- Job: the bridge over a robot's battery and electronics. It carries the deck, the camera head and a box on each side.
- Datum: middle of the robot; x across, y along, z up from the chassis wings.
- Wings: M6 screws from below at (±130, ±45); 10 mm guide pins at (±128, 0).
- Deck: lies on top at z = 102.
- Head: M6 posts at (±55, ±55), M5 cover screws at (±75, ±20) and a 24 mm cable hole in the middle.
- A docking plug hangs on M4 studs at (±52, ±17).
- Side arms: bolt on at x = ±150 with M6 at y = ±21, z = 35 and 72, round a 24 mm cable hole.
- Below, keep |x| < 100 free up to z = 95.
- Loads: 980 N spread over the top; 300 N down on a side box, 181 mm out from the wall.
- Dry, inside the hull. 60 a year.

One strip, folded four times, makes top, walls and feet, with no welds. It is 3 mm thick and 134 mm wide.

The top decides the steel. Taken as resting freely on its walls, it bends by 980 × 300 / 8 = 36.8 N m. Beside the 24 mm hole that is 223 MPa, hardly below the 235 of mild steel, so I use S355. A person leaning on a box puts 54 N m into a wall. If one fold took all of it, that would be 270 MPa.

S355 cracks in tight folds, so the inside radius is 6 mm, twice the thickness.

The feet turn inward and end 118 mm from the middle, clear of the electronics. They hold pressed-in M6 nuts, since nobody can reach them once the deck is on. One guide pin gets a round 10.4 mm hole, the other a 13 mm slot, so small errors in spacing don't jam it. Zinc plating suffices indoors.

CAD program (CadQuery, mm):

```python
"""Saddle. Arches over the battery and carries the deck, the head and both side boxes.

Here z counts from the ground: the top of the chassis wings, which is z = 0 in the brief, lies at FLOOR_Z = 319.
"""

import cadquery as cq

CLEAR = {3: 3.4, 4: 4.5, 5: 5.5, 6: 6.6, 8: 9}
CLINCH = {4: (5.4, 7.9, 2), 5: (6.35, 8.7, 2), 6: (8.7, 11, 4)}  # hole, body, height
TUB_T = 3
WING_Z = 316
FLOOR_Z = WING_Z + TUB_T
SHELL_T = 2
DECK_Z = 423
SADDLE_T, SADDLE_BEND, SADDLE_HALF, SADDLE_W, SADDLE_FOOT = 3, 6, 150, 134, 32
SADDLE_SCREWS = [(x, y) for x in (-130, 130) for y in (-45, 45)]
GUIDE_PINS = [(128, 0), (-128, 0)]
GUIDE_HOLE, GUIDE_SLOT = 10.4, 13  # in the saddle's feet, which ride on the pins for 10 mm before the docking plug enters
DECK_CABLE_HOLE = 24
BOX_ARM_Z = (345, 400)
BOX_ARM_BORE = 24
BOX_SCREWS = [(y, z) for y in (-21, 21) for z in (354, 391)]
CORE_SCREWS = [(x, y) for x in (-75, 75) for y in (-20, 20)]
POST_XY = 55
POSTS = [(x, y) for x in (-POST_XY, POST_XY) for y in (-POST_XY, POST_XY)]
DOCK_STUDS = [(x, y) for x in (-52, 52) for y in (-17, 17)]

top = DECK_Z - SHELL_T
floor = cq.Workplane("XY", origin=(0, 0, FLOOR_Z))

# The folded sheet: a rounded tube along y, open between the feet
gap = floor.box(2 * (SADDLE_HALF - SADDLE_FOOT), SADDLE_W, SADDLE_T, centered=(True, True, False))
saddle = (
    floor.box(2 * SADDLE_HALF, SADDLE_W, top - FLOOR_Z, centered=(True, True, False))
    .edges("|Y")
    .fillet(SADDLE_BEND + SADDLE_T)
    .faces("<Y or >Y")
    .shell(-SADDLE_T)
    .cut(gap)
)

# Feet
saddle = (
    saddle.copyWorkplane(cq.Workplane("XY", origin=(0, 0, FLOOR_Z + SADDLE_T)))
    .pushPoints(SADDLE_SCREWS)
    .hole(CLINCH[6][0], SADDLE_T)
    .pushPoints(GUIDE_PINS[:1])
    .hole(GUIDE_HOLE, SADDLE_T)
    .pushPoints(GUIDE_PINS[1:])
    .slot2D(GUIDE_SLOT, GUIDE_HOLE)
    .cutBlind(-SADDLE_T)
)

# Top
saddle = (
    saddle.copyWorkplane(cq.Workplane("XY", origin=(0, 0, top)))
    .pushPoints(POSTS)
    .hole(CLEAR[6], SADDLE_T)
    .pushPoints(DOCK_STUDS)
    .hole(4, SADDLE_T)
    .pushPoints(CORE_SCREWS)
    .hole(CLINCH[5][0], SADDLE_T)
    .pushPoints([(0, 0)])
    .hole(DECK_CABLE_HOLE, SADDLE_T)
)

# Through both sides
saddle = (
    saddle.copyWorkplane(cq.Workplane("YZ", origin=(SADDLE_HALF, 0, 0)))
    .pushPoints(BOX_SCREWS)
    .hole(CLEAR[6])
    .pushPoints([(0, sum(BOX_ARM_Z) / 2)])
    .hole(BOX_ARM_BORE)
)

result = saddle
```
